- Purpose: joins a wheelchair's round armrest to the steel tube that holds up its front end.
- Datum: the armrest's axis.
- Armrest: tube 90 mm outside, crossing the support tube's axis at a right angle.
- Support tube: 25 × 2 mm, cut square 68 mm from the datum; its axis leans 36° from the vertical.
- An M6 screw comes from inside the armrest. The driver reaches it only through a hole in the armrest's top, so the screw leans 12° from the support tube's axis. It reaches about 11 mm beyond the armrest's surface.
- Load: 760 N straight down on the armrest.
- The armrest must come off for service.
- Outdoors, 100 needed each year.

A square-cut tube cannot seat a 90 mm cylinder or hold a thread, so a solid end piece fills the gap. I turn it from S235 bar, which welds readily to the tube.

The body is 25 mm across, flush with the tube. A spigot 20.8 mm across and 12 mm long enters the 21 mm bore and centres the foot for welding. A saddle of 45 mm radius is milled across the top. The blank runs to 42 mm from the armrest's axis, so the saddle cleans up over the full width.

The M6 hole is tapped after welding and leans 12°, in line with the driver. Its thread reaches about 15 mm below the saddle, more than the screw needs, and the drill point stays inside solid metal.

The load bends the foot most at the tube's end: 760 × 68 × sin 36° = 30 N m. On a solid 25 mm section that is 20 MPa.

The part in CadQuery (millimetres):

```python
"""Arm foot."""

import cadquery as cq

TUBE_D = 25
TUBE_WALL = 2
SUPPORT_TOP = 68
FOOT_SPIGOT, FOOT_TOP, FOOT_THREAD = 12, 42, 17
ARM_D = 90
ARM_SCREW_TILT = 12
PITCH = {3: 0.5, 4: 0.7, 5: 0.8, 6: 1, 8: 1.25, 10: 1.5, 12: 1.75}


def turned(profile):
    """A piece of revolution about Z from (diameter, z) corners."""
    return (
        cq.Workplane("XZ")
        .polyline([(d / 2, z) for d, z in profile])
        .close()
        .revolve(360, (0, 0, 0), (0, 1, 0))
    )


def solid(profile):
    """A turned piece without a bore."""
    return turned([(0, profile[0][1]), *profile, (0, profile[-1][1])])


def tapped(d, depth, pitch=None):
    """The room of a blind tapped hole, from z = 0 down; it is drilled three pitches deeper."""
    pitch = pitch or PITCH[d]
    core = round(d - pitch, 1)
    return turned([(0, 0), (d, 0), (d, -depth), (core, -depth), (core, -depth - 3 * pitch), (0, -depth - 3 * pitch - 0.3 * core)])


def arm_foot_profile():
    spigot, low = TUBE_D - 2 * TUBE_WALL - 0.2, -SUPPORT_TOP - FOOT_SPIGOT
    return [(spigot - 2, low), (spigot, low + 1), (spigot, -SUPPORT_TOP), (TUBE_D, -SUPPORT_TOP), (TUBE_D, -FOOT_TOP)]


ARM_SCREW = cq.Location((0, 0, -ARM_D / 2), (0, 1, 0), ARM_SCREW_TILT)  # tilted so that a driver reaches it through the hole in the armrest's top

saddle = cq.Workplane("XZ").circle(ARM_D / 2).extrude(TUBE_D, both=True)  # the armrest's saddle
thread = tapped(6, FOOT_THREAD).val().moved(ARM_SCREW * cq.Location((0, 0, 2)))

result = solid(arm_foot_profile()).cut(saddle).cut(cq.Workplane(obj=thread))
```
